Two soft, springy jaws must stay in line as they close, and this part bridges them. Measured from the centre line between them, the near jaw has a seat tapped M6 x 0.75 from 9.2 to 16.4 mm, then a 5.25 mm bore to a flat floor at 17.5 mm; on the other side the far jaw has a guide from 9.2 to 19.5 mm, 6.5 mm round at its mouth and lengthening to 7.9 mm, through which the part is inserted and which it must fill at rest, without passing 25 mm. The far jaw slides up to 15 mm along it and tilts up to 7°, with 5 N of side force at the guide's mouth, in hot acids, alkalis and solvents to 120 °C; 2,000 are needed a year.

PTFE resists all the liquids and slides dry. Ground 6 mm rod fits both the M6 seat and the 6.5 mm guide, so the lathe leaves its diameter alone and only shapes the ends.

The seat's thread stops 1.1 mm short of the floor, so a full-diameter end could not reach it. A dog point 4 mm across and 2.3 mm long passes into the plain bore and bears on the floor. The M6 x 0.75 thread called out behind it engages for 5.5 mm, just over seven turns.

At 38.5 mm long, the pin ends 21 mm beyond the centre line. That is 1.5 mm outside the far jaw at rest, so the whole guide is filled from the start of the stroke. It has no head, so the rod need be no thicker than its thread. Chamfers of 0.5 mm lead in the thread and ease the free end.

With 5 N acting 18.4 mm from the seat, the thread root sees about 7 MPa. That is below PTFE's yield of about 12 MPa at room temperature, but twice the 3.5 MPa or so at which it yields at 120 °C, so the pin would stay bent in the hottest baths. No PTFE pin that fits the M6 seat avoids this, as the seat sets the size of the root.

Rod of 8 mm with an M8 x 0.75 thread would bring the root down to 2.6 MPa, but it fits neither the seat nor the guide, so pin, seat and guide must grow together before any of them is made. The seat would be bored to 7.25 mm and tapped M8 x 0.75, to the same depths, and the guide widened by 2 mm throughout, to 8.5 mm at its mouth. The far jaw's rounded back is only about 10.3 mm thick at the guide's outer end, which would leave about 0.9 mm on each side there. Whether to enlarge all three is for the lead engineer to decide; until then the pin stays at 6 mm and does not meet the need at 120 °C.

The part in CadQuery (millimetres):

```python
"""Guide pin, upright on its dog point: z = 0 is the seat's floor, and the centre line between the jaws is at z = 17.5."""

import cadquery as cq

WIDTH = 42
PIN_DIAMETER = 6
SEAT_FLOOR = -17.5  # the seat's flat floor, from the centre line; negative toward the near jaw
DOG_DIAMETER, DOG_LENGTH = 4, 2.3
CHAMFER = 0.5  # on the free end and the lead of the thread
PIN_LENGTH = WIDTH / 2 - SEAT_FLOOR

radius, dog = PIN_DIAMETER / 2, DOG_DIAMETER / 2
pin = (
    cq.Workplane("XZ")
    .polyline([
        (0, 0), (dog, 0), (dog, DOG_LENGTH), (radius - CHAMFER, DOG_LENGTH), (radius, DOG_LENGTH + CHAMFER),
        (radius, PIN_LENGTH - CHAMFER), (radius - CHAMFER, PIN_LENGTH), (0, PIN_LENGTH),
    ])
    .close()
    .revolve(360, (0, 0, 0), (0, 1, 0))
)

result = pin
```
